A powered door on a delivery robot hangs on an upright crank. This part carries the crank's foot and stops its swing.

- Datum: the crank's axis on top of a 2 mm steel deck; x to the right, y to the rear.
- Below the deck: a gear motor with four M4 threads, 6 mm deep, at x ±15, y -13 and +35. Its shaft rises through the middle.
- The crank's 18 mm shaft turns in a plain bush, 20 mm outside, with a 26 mm flange 1 mm thick.
- The crank's arm sweeps 6 mm above the deck and is 6 mm thick. At both ends of its 110° swing it must meet an 8 mm round stop at x -31.7, y 9.3.
- Loads: 170 N down in the bush. When a guest pushes the door with 150 N, the stop takes 740 N and the bush nearly as much sideways.
- 2,000 a year, indoors.

Bush and stop must hold their distance from each other, so one plate carries both, and its holes are reamed in one jig. It is laser-cut S235, zinc plated.

Thickness comes from the stop, a pressed-in 8 mm dowel. The arm pushes it well above the plate and tries to tip it in its hole. As drawn, the 12 mm long dowel stands on the deck and its grip is too short: the hole's 0.5 mm lead-in and the chamfer on the dowel's foot, 0.8 mm or more, leave at most 3.7 mm of the 5 mm plate. There 740 N gives about 280 MPa of bearing pressure at the hole's edge, over the steel's 235 MPa. Before the plate is made, the dowel must become 14 mm long and reach down through a 9 mm hole in the deck. Its chamfer then lies below the plate, 4.5 mm grips, and the pressure falls to about 200 MPa. A 4 mm plate would see more than 300 MPa. With the bush's 1 mm flange on top, 5 mm also comes to exactly the 6 mm at which the arm runs.

The body is 44 × 62 mm, round the motor's four screws, and a 16 mm wide lug reaches out to the dowel. The screws clamp plate, deck and motor together. They are countersunk, since the arm passes just 1 mm above the plate.

The model, in build123d:

```python
"""Foot plate. Screwed down with the motor, it takes the door's weight in its bush and the blow at each end of the swing on its peg."""

import math
from build123d import *

SIDES = (-1, 1)
UP = (0, 0, 1)
DOWN = (0, 0, -1)
ON_FLOOR = (Align.CENTER, Align.CENTER, Align.MIN)
CUT = Mode.SUBTRACT
CLEAR = {3: 3.4, 4: 4.5, 5: 5.5, 6: 6.6}  # ISO 273 medium clearance holes
COUNTERSINK = 9  # for ISO 10642 M4
LEAD_IN = 0.5
CRANK_AT = Vector(125, -147)
CRANK_TIP = Vector(-24, -165)
LINK_W = 18
LINK_T = 6
FOOT_BUSH = (18, 20, 6, 26)
GEARBOX = (40, 58, 33)
GEARBOX_END = 18
GEARBOX_PITCH = (30, 48)
GEARBOX_HOLES = [(i * GEARBOX_PITCH[0] / 2, GEARBOX[1] / 2 - GEARBOX_END + k * GEARBOX_PITCH[1] / 2) for i in SIDES for k in SIDES]
FOOT_PLATE = (44, 62)
FOOT_PLATE_T = 5
STOP_PEG = (8, 12)
STOP_PEG_R = 33
STOP_PEG_AT = (CRANK_TIP - CRANK_AT).normalized().rotate(Axis.Z, -math.degrees(math.asin((LINK_W + STOP_PEG[0]) / 2 / STOP_PEG_R))) * STOP_PEG_R


def along(at, way):
    return Plane(origin=at, z_dir=way).location


def boss(at, way, d, length, taper=0.0, mode=Mode.ADD):
    """A round boss that starts with d and gains taper on its radius for each millimetre."""
    with Locations(along(at, way)):
        if taper:
            Cone(d / 2, d / 2 + taper * length, length, align=ON_FLOOR, mode=mode)
        else:
            Cylinder(d / 2, length, align=ON_FLOOR, mode=mode)


def bore(at, way, d, depth, taper=0.0):
    boss(at, way, d, depth, taper, CUT)


def holes(points, d):
    with Locations(*points):
        Circle(d / 2, mode=CUT)


def arm(tip, width):
    with Locations(tip / 2):
        SlotCenterToCenter(tip.length, width, rotation=math.degrees(math.atan2(tip.Y, tip.X)))


def reamed(at, d, top, t=LINK_T, lead=LEAD_IN):
    """A fitting hole through a plate, with a lead-in on the side where its part goes in."""
    bore((at.X, at.Y, 0), UP, d, t)
    bore((at.X, at.Y, t * top), DOWN if top else UP, d + 2 * lead, 2 * lead, -1)


with BuildPart() as plate:
    with BuildSketch():
        with Locations((0, GEARBOX[1] / 2 - GEARBOX_END)):
            RectangleRounded(*FOOT_PLATE, 5)
        arm(STOP_PEG_AT, 2 * STOP_PEG[0])
        holes(GEARBOX_HOLES, CLEAR[4])
    extrude(amount=FOOT_PLATE_T)
    for at, d in ((Vector(), FOOT_BUSH[1]), (STOP_PEG_AT, STOP_PEG[0])):
        reamed(at, d, True, FOOT_PLATE_T)
    for x, y in GEARBOX_HOLES:
        bore((x, y, FOOT_PLATE_T), DOWN, COUNTERSINK, 3, -1)

result = plate.part
```
